This is the front part of the weather cover over a drone's electronics, with its camera and lights. It carries no flight loads. x forward from the aircraft's centre, z from the ground, mm.
- Joins the rear cover (2 mm wall) at x = -74, by bonding.
- Held from below by M3 screws through a plate whose top is z = 406.5, at (130, ±45).
- Two arms, 20 wide with their top at z = 455.5, leave at ±45 degrees.
- Electronics reach z = 508; blades sweep 285 about (407, ±407).
- Camera: bracket at (178, 0, 464), screws at y = ±30, looking forward through a curved window 27.6 wide, 1.5 thick, outer radius 55.
- Lamp boards 40 x 20 at (183, ±70, 485), screws ±16.5, behind bonded translucent corners.
- Beacon on the roof at x = -22: 20 stem, screws at y = ±17.
- Light rain. Ten a year.

With this many mounts on a thin shell, and ten a year, the answer is sintered nylon, painted. One piece then holds camera, lamps and beacon without extra brackets.

The walls are 2 mm, in flat facets, and 3 mm round the camera hood, except that the flares on its two sides are solid wedges, up to about 20 mm thick where they meet the front facet. The window drops into a rebate as deep as its own 1.5 mm, with a ledge about 1.5 mm wide along each side to bond to. Posts on each side of the camera take its tapping screws, and pocketed blocks take the lamp boards. The upper front corners are cut away for the translucent pieces.

At the rear a 1.5 mm tongue reaches 6 mm into the neighbouring cover, with 0.2 mm for adhesive, so the joint aligns itself and sheds water. Notches clear each arm by 1 mm at the sides and top. Two bosses hold threaded inserts, because the screws come out for service.

The part in CadQuery (millimetres):

```python
"""Canopy nose."""

import math
import cadquery as cq

ARM_Z = 433
ARM_ANGLES = [45, 135, 225, 315]
WALL = 2
M3_CLEAR = 3.4
INSERT_D, INSERT_L = 4, 6
GLUE = 0.2
ARM_W = 20
ARM_H = 45
SOCKET_FLOOR = 4
SOCKET_Z = ARM_Z - ARM_H / 2 - SOCKET_FLOOR
CANOPY_SCREWS = [(130, 45), (130, -45)]
LAMP_HOLES = 16.5
RIM_Z = 404
CANOPY = [(145, 88, RIM_Z), (97, 99, RIM_Z), (-73, 103, RIM_Z), (-138, 101, RIM_Z), (-150, 88, RIM_Z),
          (201, 91, 465), (-73, 120, 466), (-171, 94, 468), (198, 101, 498), (-73, 106, 528), (-185, 85, 510),
          (231, 53, 491), (200, 60, 502), (20, 50, 537), (-60, 48, 543), (-188, 58, 519)]
BEAK = [(200, 60, 502), (231, 53, 491), (263, 20, 497), (250, 20, 487), (204, 42, 468), (180, 50, 478)]
HOOD_FLARE = [(238, 18, 489), (205, 18, 420), (158, 38, 421), (153, 18, 415), (195, 34, 489)]
HOOD_CENTRE, HOOD_R, HOOD_W, HOOD_WALL = (190, 470), 55, 38, 3
WINDOW_ARC, WINDOW_W, WINDOW_T = (-68, 16), 28, 1.5
HEADLIGHT_PLANE, HEADLIGHT_X = ((201, 91, 467), (231, 53, 493), (200, 60, 504)), 195
HEADLAMP_AT, CAMERA_AT, CAMERA_EARS = (183, 70, 485), (178, 0, 464), 30
CANOPY_SPLIT, CANOPY_LAP = -74, 6  # two lengths that fit the printer
BEACON_X = -22
BEACON_STEM = 20
BEACON_SCREW = 17
SIDES = (1, -1)


def block(xs, ys, zs):
    size = [abs(b - a) for a, b in (xs, ys, zs)]
    return cq.Workplane().box(*size).translate((sum(xs) / 2, sum(ys) / 2, sum(zs) / 2))


def rods_ahead(x, points, d, length):
    """Round stock that runs forward from x at each (y, z)."""
    return cq.Workplane("YZ", origin=(x, 0, 0)).pushPoints(points).circle(d / 2).extrude(length)


def trimmed(planes):
    """All that lies behind every one of the planes."""
    body = cq.Workplane().box(1600, 1600, 1600)
    for plane in planes:
        body = body.cut(cq.Workplane(plane).rect(6000, 6000).extrude(4000))
    return body


def faceted(corners):
    """The convex hull of the corners and their mirror images."""
    points = [cq.Vector(x, s * y, z) for x, y, z in corners for s in SIDES]
    facets = {}
    for i, a in enumerate(points):
        for j, b in enumerate(points[:i]):
            for c in points[:j]:
                normal = (b - a).cross(c - a)
                heights = [normal.dot(p - a) for p in points]
                if normal.Length == 0 or min(heights) < 0 < max(heights):
                    continue
                on_plane = tuple(k for k, height in enumerate(heights) if height == 0)
                facets[on_plane] = -normal if max(heights) > 0 else normal
    faces = []
    for on_plane, normal in facets.items():
        rim = [points[k] for k in on_plane]
        middle = sum(rim, cq.Vector()) * (1 / len(rim))
        across = rim[0] - middle
        along = normal.normalized().cross(across)
        rim = sorted(rim, key=lambda p: math.atan2((p - middle).dot(along), (p - middle).dot(across)))
        faces.append(cq.Face.makeFromWires(cq.Wire.makePolygon(rim, close=True)))
    return cq.Workplane(obj=cq.Solid.makeSolid(cq.Shell.makeShell(faces)))


def room(body, wall, open_below=False):
    """The inside of a faceted body; it can run out through the face that looks down."""
    planes = []
    for face in body.faces().vals():
        normal = face.normalAt()
        shift = 1 if open_below and normal.z < -0.9999 else -wall
        planes.append(cq.Plane(face.Center() + normal * shift, None, normal))
    return trimmed(planes)


def facet(corners, inside):
    a, b, c = [cq.Vector(*corner) for corner in corners]
    normal = (b - a).cross(c - a)
    return cq.Plane(a, None, normal if normal.dot(cq.Vector(*inside) - a) < 0 else -normal)


def slope(a, b, x):
    """The plane at x on a facet that runs from corner a forward to corner b."""
    rise = (b[2] - a[2]) / (b[0] - a[0])
    return cq.Plane((x, 0, a[2] + rise * (x - a[0])), (1, 0, rise), (-rise, 0, 1))


def hood_slab(wall):
    x, z = HOOD_CENTRE
    r, top = HOOD_R - wall, 492 - wall
    return (
        cq.Workplane("XZ")
        .moveTo(151, z - r)
        .lineTo(x, z - r)
        .threePointArc((x + r, z), (x + math.sqrt(r**2 - (top - z) ** 2), top))
        .lineTo(151, top)
        .close()
        .extrude(HOOD_W / 2 - wall, both=True)
    )


def window_arc(inner, outer, width, inset=0.0):
    angle = math.radians(WINDOW_ARC[0] + inset)
    start = cq.Plane(
        (HOOD_CENTRE[0], 0, HOOD_CENTRE[1]),
        (math.cos(angle), 0, math.sin(angle)),
        (-math.sin(angle), 0, math.cos(angle)),
    )
    return (
        cq.Workplane(start)
        .moveTo((inner + outer) / 2, 0)
        .rect(outer - inner, width)
        .revolve(WINDOW_ARC[1] - WINDOW_ARC[0] - 2 * inset, (0, 0, 0), (0, -1, 0))
    )


def headlight_corner(side):
    plane = facet([(x, side * y, z) for x, y, z in HEADLIGHT_PLANE], (300, side * 200, 600))
    return trimmed([plane, cq.Plane((HEADLIGHT_X, 0, 0), None, (-1, 0, 0))])


outer = faceted(CANOPY)
inside = room(outer, WALL, open_below=True)
half_wall = room(outer, WALL / 2, open_below=True)
beak = faceted(BEAK)
camera_ears = [(s * CAMERA_EARS, CAMERA_AT[2]) for s in SIDES]

# fittings
fittings = rods_ahead(CAMERA_AT[0], camera_ears, 8, 45)
for x, y in CANOPY_SCREWS:
    socket = block((x - 5, x + 30), (y - 5, y + 5), (SOCKET_Z, SOCKET_Z + 11)).edges("|Z").fillet(3)
    fittings = fittings.union(socket)
x, y, z = HEADLAMP_AT
for s in SIDES:
    mount = block((x, x + 6), (s * (y - 21), s * 110), (z - 11, z + 30))
    opening = block((x, x + 6), (s * (y - 13.4), s * (y + 13.4)), (z - 8.5, z + 8.5))
    fittings = fittings.union(mount.cut(opening))
fittings = fittings.intersect(half_wall)

# canopy
canopy = outer.union(beak).union(faceted(HOOD_FLARE)).union(hood_slab(0))
canopy = canopy.cut(inside).cut(room(beak, HOOD_WALL)).cut(hood_slab(HOOD_WALL))
canopy = canopy.union(fittings)
canopy = canopy.cut(headlight_corner(1)).cut(headlight_corner(-1))
canopy = canopy.cut(window_arc(HOOD_R - WINDOW_T, HOOD_R + 0.5, WINDOW_W))
canopy = canopy.cut(window_arc(HOOD_R - 6, HOOD_R + 0.5, WINDOW_W - 3, 2))
for angle in ARM_ANGLES:
    arm = cq.Workplane().box(120, ARM_W + 2, 60).translate((150, 0, ARM_Z + ARM_H / 2 + 1 - 30))
    canopy = canopy.cut(arm.rotate((0, 0, 0), (0, 0, 1), angle))

beacon = cq.Workplane(slope(CANOPY[14], CANOPY[13], BEACON_X)).workplane(offset=1)
canopy = canopy.cut(beacon.circle((BEACON_STEM + 0.6) / 2).extrude(-5))
canopy = canopy.cut(
    beacon.pushPoints([(0, s * BEACON_SCREW) for s in SIDES]).circle(M3_CLEAR / 2).extrude(-5)
)
canopy = canopy.cut(
    cq.Workplane(origin=(0, 0, SOCKET_Z)).pushPoints(CANOPY_SCREWS).circle(INSERT_D / 2).extrude(INSERT_L + 2)
)
canopy = canopy.cut(rods_ahead(CAMERA_AT[0], camera_ears, 2.4, 9))
lamp_screws = [(side * y + s * LAMP_HOLES, z) for side in SIDES for s in SIDES]
canopy = canopy.cut(rods_ahead(HEADLAMP_AT[0], lamp_screws, 1.8, 6))

# lap
lap_ys, lap_zs = (-130, 130), (RIM_Z + 6, 560)
lap = (
    room(outer, WALL + GLUE, open_below=True)
    .intersect(block((CANOPY_SPLIT - CANOPY_LAP, CANOPY_SPLIT + 8), lap_ys, lap_zs))
    .union(half_wall.intersect(block((CANOPY_SPLIT + 2, CANOPY_SPLIT + 8), lap_ys, lap_zs)))
    .cut(room(outer, WALL + GLUE + 1.5, open_below=True))
)

nose = canopy.intersect(block((CANOPY_SPLIT, 400), (-200, 200), (300, 700)))
result = nose.union(lap)
```
